Metal core of a plastic gear, clamped on a throttle's shaft. Heights are from the face of the shaft's ball bearing.

- Shaft: 8.005 mm, with a flat 3 mm from the axis that ends at 5.7 mm; above that an M5 thread up to 13.5 mm.
- Nut: 6 mm high with its conical washer, which is 11 mm across. It clamps this part against the bearing's inner ring, 10.6 mm outside, with up to 3.1 kN.
- The bearing's shield lies 0.3 mm below its face. Fixed lugs reach in to 7.2 mm radius, 0.8 mm high, and a fixed wall round them is 2.5 mm high.
- The gear's plastic surrounds the upper part, 21 mm outside.
- Torque between gear and shaft: 2.7 N m, both ways.
- Temperature: −40 to 140 °C. Yearly need: 300,000.

The clamp load must pass through metal, since plastic would creep. Pressed and sintered steel gives the flat bore and the notched rim without machining.

The part has two levels. A sleeve 11.2 mm across stands on the bearing's inner ring and passes inside the fixed lugs. At 3.1 kN it carries 3,100 / 47 = 66 MPa. From 4 mm up, above the fixed wall, it widens into an 18 mm flange, 3 mm thick, which the plastic can hold from both faces. The total height of 7 mm clears the end of the flat, so the nut clamps the hub and not the shaft's shoulder.

Six round notches in the flange carry the torque. Each takes about 55 N on 1.5 × 3 mm, or 12 MPa in the plastic.

The bore is 8.1 mm and its flat 3.03 mm from the axis, an easy sliding fit. That leaves 1.7 degrees of play each way. The nut's clamp normally holds it; if the clamp slips at stall, the flat takes the torque.

The part in FreeCAD (millimetres):

```python
"""Hub. A sleeve from the bearing to the nut. z runs along the shaft toward the nut; the bearing's face is at z = 47.5.
The flat is turned 14 degrees, as the shaft stands at the throttle's default opening."""

import FreeCAD as App
import Part
from FreeCAD import Vector

DEFAULT = 14
FLAT = 3
BEARING_ID = 8
BEARING_TOP = 47.5
SLEEVE_D = 11.2
HUB_Z = 51.5
NUT_Z = 54.5

# The flange, whose notches drive the plastic
flange = Part.makeCylinder(9, NUT_Z - HUB_Z, Vector(0, 0, HUB_Z))
notch = Part.makeCylinder(1.8, NUT_Z - HUB_Z, Vector(9.3, 0, HUB_Z))
flange = flange.cut([notch.rotated(Vector(0, 0, 0), Vector(0, 0, 1), 60 * i) for i in range(6)])
corners = [e for e in flange.Edges if isinstance(e.Curve, Part.Line)]
flange = flange.makeFillet(0.4, corners)

sleeve = Part.makeCylinder(SLEEVE_D / 2, HUB_Z - BEARING_TOP, Vector(0, 0, BEARING_TOP))

# The bore with its flat
flat = Part.makeBox(8, 2, NUT_Z - BEARING_TOP, Vector(-4, FLAT + 0.03, BEARING_TOP))
flat = flat.rotated(Vector(0, 0, 0), Vector(0, 0, 1), DEFAULT)
bore = Part.makeCylinder(BEARING_ID / 2 + 0.05, NUT_Z - BEARING_TOP, Vector(0, 0, BEARING_TOP)).cut(flat)

result = flange.fuse(sleeve).cut(bore)
Part.show(result)
```
